- Closes the front of a twin-piston rotary table, lets the air in and carries both end stops.
- Datum: bottom middle of the face against the body, x outward, z up; mm.
- Body face 50×34. Bores 16 at y ±12.5, z 15.5, sealed by 16×1.5 rings in seats in the body, 18.3 mm across and 1.9 deep; at assembly the cover pushes a piston 3 mm in.
- Air lines to the rear at y ±18.5, z 28, with 4×1 rings.
- M4×12 screws at y ±8.25, z 30 and y ±17, z 4.
- Stop bolts M8×1 at y ±10.25, z 16, each pushed outward with 850 N. A flange nut on a 15.5 mm seal washer locks and seals each against the front face. A 6.4 mm soft pad on the tip swells near x -3.
- M5 ports at front and sides, for fittings with 4 mm of thread. Each side feeds its own bore and its line; each of the four outlets passes about 20 cm³/s.
- 4 mm switches enter past the edges at y ±23.4, z 8.8 and 21.8.
- 0.7 MPa, proof 1.2.
- 1,500 per year.

This is mostly a block of crossing holes, so I mill it from 6061 flat bar. The front port sets the thickness: at 9.5 mm its drilling still leaves about 0.8 mm over the O-ring seat behind it.

Two 15.9 mm pilots, 3 mm long, centre the cover in the bores, and one of them pushes a piston to its place. They also lengthen the stop threads to nearly 12 mm. On half the thread cylinder, 850 N is then about 6 MPa of shear. The last 0.6 mm is opened to 8.4 mm so that the pad can bulge.

On each side an upright 2 mm drilling from the top joins the ports to the bore, and a pressed ball shuts it. A 0.4 mm hole leads to each of the four outlets: 0.126 mm² × 199 m/s × 0.8 = 20 cm³/s.

Notches 4.5 mm deep sink the screw heads, and 5 mm grooves in the edges let the switches in.

The model, in CadQuery:

```python
"""Front cover."""

from math import radians, tan
import cadquery as cq

TAP_DRILL = {2.5: 2.05, 3: 2.5, 4: 3.3, 5: 4.2, 8: 6.8}
POINT = 140  # angle of the drills' points
MOUTH = 0.2  # chamfer at tapped holes
LEAD = 0.3  # lead-in at bores, seats and pilots
WIDTH = 50
HEIGHT = 34
CORNER_R = 0.8
BORE_Y, BORE_Z = 12.5, 15.5
CHANNEL_Z = 15.3  # midway between the two switch slots in each side of the body
SWITCH_RISE = 6.5
AIR_Y = 18.5
AIR_Z = 28
COVER_T = 9.5
GROOVE_W, GROOVE_DEPTH, GROOVE_LIFT = 5, 4.1, 0.4  # a 4 mm switch slides through them into its slot
GROOVE_ZS = [CHANNEL_Z + way * SWITCH_RISE + GROOVE_LIFT for way in (-1, 1)]
PILOT_D, PILOT_L = 15.9, 3
COVER_HOLE_D = 4.5
COVER_SCREWS = [(side * y, z) for y, z in ((8.25, 30), (17, 4)) for side in (-1, 1)]
NOTCH_W, NOTCH_DEPTH = 8.5, 4.5
AIR_SEAT_D = 6.1
AIR_SEAT_DEPTH = 0.75
DRILLING_X, DRILLING_D = 4.5, 2  # upright air drillings
THROTTLE_D, THROTTLE_DEPTH, FEED_END_X = 0.4, 2, 2  # a fixed throttle for each chamber, all four in the front cover
BALL_SEAT_D = 2.93
BALL_SEAT_DEPTH = 2.1
BALL_DRILL_D = 2.8
BALL_DRILL_DEPTH = 2.6
PORT_THREAD, PORT_THREAD_DEPTH, PORT_DRILL_DEPTH = 5, 6, 7.2  # M5 pneumatic ports, for fittings with 4 of thread
PORT_Y, PORT_Z = 17.25, 28
SIDE_PORT_Z, SIDE_THREAD_DEPTH, SIDE_DRILL_DEPTH = 28.8, 5.2, 6.4  # their thread stops short of the end ports'
STOP_D = 8
STOP_Y, STOP_Z = 10.25, 16
BULGE_D, BULGE_DEPTH = 8.4, 0.6  # room in the pilot for the pad to bulge
SIDES = (-1, 1)


def point_length(d, angle=POINT):
    return d / 2 / tan(radians(angle / 2))


def turned(outline):
    """A solid of revolution; the outline is (radius, z) about Z."""
    return cq.Workplane("XZ").polyline(outline).close().revolve(360, (0, 0), (0, 1)).val()


def stepped_hole(*steps, mouth=0.0, point=True):
    """What the tools take out of a hole that goes down from z = 0: steps of (diameter, depth), a chamfer, a drill's point."""
    outline, z = [(0, 0)], -mouth
    if mouth:
        outline.append((steps[0][0] / 2 + mouth, 0))
    for d, depth in steps:
        outline += [(d / 2, z), (d / 2, -depth)]
        z = -depth
    return turned(outline + [(0, z - point * point_length(steps[-1][0]))])


def tapped_hole(thread, depth, drill_depth):
    return stepped_hole((thread, depth), (TAP_DRILL[thread], drill_depth), mouth=MOUTH)


def facing(origin, outward):
    """The place of a hole or a part on a face, with z out of the metal."""
    return cq.Location(cq.Plane(origin=origin, normal=outward))


def cover_blank(air_d, air_depth):
    """The cover before its ports, stop threads and bore feeds: outline, pilots, screw notches, and the seats of the passage rings with an air hole in each."""
    air_hole = stepped_hole((AIR_SEAT_D, AIR_SEAT_DEPTH), (air_d, air_depth))
    grooves = (
        cq.Workplane("YZ")
        .pushPoints([(side * WIDTH / 2, z) for side in SIDES for z in GROOVE_ZS])
        .slot2D(2 * GROOVE_DEPTH, GROOVE_W)
        .extrude(COVER_T)
    )
    pilots = (
        cq.Workplane("YZ")
        .pushPoints([(side * BORE_Y, BORE_Z) for side in SIDES])
        .circle(PILOT_D / 2)
        .extrude(-PILOT_L)
    )
    cover = (
        cq.Workplane("YZ")
        .moveTo(0, HEIGHT / 2)
        .rect(WIDTH, HEIGHT)
        .extrude(COVER_T)
        .edges("|X")
        .fillet(CORNER_R)
        .cut(grooves)
        .union(pilots)
        .faces("<X")
        .edges()
        .chamfer(LEAD)
    )
    for y, z in COVER_SCREWS:
        edge_z = HEIGHT if z > HEIGHT / 2 else 0
        notch = (
            cq.Workplane("YZ")
            .workplane(offset=COVER_T)
            .pushPoints([(y, edge_z)])
            .slot2D(2 * abs(edge_z - z) + NOTCH_W, NOTCH_W, 90)
            .extrude(-NOTCH_DEPTH)
        )
        cover = cover.cut(notch)
    cover = cover.cut(cq.Workplane("YZ").pushPoints(COVER_SCREWS).circle(COVER_HOLE_D / 2).extrude(COVER_T))
    for side in SIDES:
        cover = cover.cut(air_hole.moved(facing((0, side * AIR_Y, AIR_Z), (-1, 0, 0))))
    return cover


def upright_drilling(to_z):
    """An air drilling from the top, with a seat for the ball that shuts it."""
    return stepped_hole((BALL_SEAT_D, BALL_SEAT_DEPTH), (BALL_DRILL_D, BALL_DRILL_DEPTH), (DRILLING_D, HEIGHT - to_z), mouth=LEAD)


cover, drilling = cover_blank(THROTTLE_D, AIR_SEAT_DEPTH + THROTTLE_DEPTH), upright_drilling(BORE_Z - DRILLING_D / 2)
port, side_port = tapped_hole(PORT_THREAD, PORT_THREAD_DEPTH, PORT_DRILL_DEPTH), tapped_hole(PORT_THREAD, SIDE_THREAD_DEPTH, SIDE_DRILL_DEPTH)
feed, throttle = stepped_hole((DRILLING_D, PILOT_L + FEED_END_X)), stepped_hole((THROTTLE_D, PILOT_L + FEED_END_X + THROTTLE_DEPTH))
stop_hole = stepped_hole((STOP_D, COVER_T + PILOT_L - BULGE_DEPTH), (BULGE_D, COVER_T + PILOT_L), mouth=MOUTH, point=False)
for side in SIDES:
    bore_front = facing((-PILOT_L, side * AIR_Y, BORE_Z), (-1, 0, 0))
    cover = (
        cover.cut(stop_hole.moved(facing((COVER_T, side * STOP_Y, STOP_Z), (1, 0, 0))))
        .cut(port.moved(facing((COVER_T, side * PORT_Y, PORT_Z), (1, 0, 0))))
        .cut(side_port.moved(facing((DRILLING_X, side * WIDTH / 2, SIDE_PORT_Z), (0, side, 0))))
        .cut(drilling.moved(cq.Location((DRILLING_X, side * AIR_Y, HEIGHT))))
        .cut(feed.moved(bore_front))  # into the front of the bore on the same side
        .cut(throttle.moved(bore_front))
    )

result = cover
```
